A rotary union for vacuum hoses sits in the middle of a 200 mm opening in a hub plate, and its fixed half needs a support across that opening. Use the plate's rear face and the opening's centre as datum.

The plate has M6 threads 127 either side of the centre. The union's foot lies level with the rear face and has M5 threads 14 either side, on the same line. The union weighs 0.4 kg; allow for a 200 N tug on its hoses.

Bolt heads leave a lane 53 mm wide for the support. A hose crosses 19 mm behind the face near the M6 threads, so support and screw heads together must stay under that. Tilt parts begin 162 from the centre. Forty a year, outdoors.

A straight bar is enough, so I saw it from round-edged 6061-T6 flat bar, 25 x 12, which needs no milling and does not rust. It is 274 long, 10 mm beyond each M6 screw.

The hose sets the thickness: 12 mm plus a 6 mm screw head makes 18 of the 19 available. The 25 mm width lies well inside the 53 mm lane.

A 200 N tug at the middle of the 254 mm span bends it with 12.7 N m. At the M5 holes that is about 30 MPa, and the bar gives about 0.3 mm, which the union does not notice.

Four plain holes go through the thickness: 6.6 at 127 for the plate and 5.5 at 14 for the union.

The model, in FreeCAD:

```python
"""Bridge.

The origin is the middle of the bar, in line with the opening's centre and 6 mm behind the plate's rear face; z runs along the bar and y toward the plate.
"""

import FreeCAD as App
import Part
from FreeCAD import Vector

BRIDGE_SCREWS = 127
BRIDGE_T = 12
UNION_SCREWS = 14
CLEAR = {3: 3.4, 4: 4.5, 5: 5.5, 6: 6.6, 8: 9, 10: 11, 12: 13, 16: 17}
SIDES = (-1, 1)

BRIDGE_W, BRIDGE_END, BRIDGE_R = 25, BRIDGE_SCREWS + 10, 5
BRIDGE_BORES = [
    Part.makeCylinder(CLEAR[d] / 2, BRIDGE_T, Vector(0, BRIDGE_T / 2, s * z), Vector(0, -1, 0))
    for s in SIDES
    for z, d in ((BRIDGE_SCREWS, 6), (UNION_SCREWS, 5))
]

part = Part.makeBox(BRIDGE_W, BRIDGE_T, 2 * BRIDGE_END, Vector(-BRIDGE_W / 2, -BRIDGE_T / 2, -BRIDGE_END))
part = part.makeFillet(BRIDGE_R, [e for e in part.Edges if abs(e.Length - 2 * BRIDGE_END) < 1e-6])
part = part.cut(BRIDGE_BORES)

result = part
Part.show(result)
```
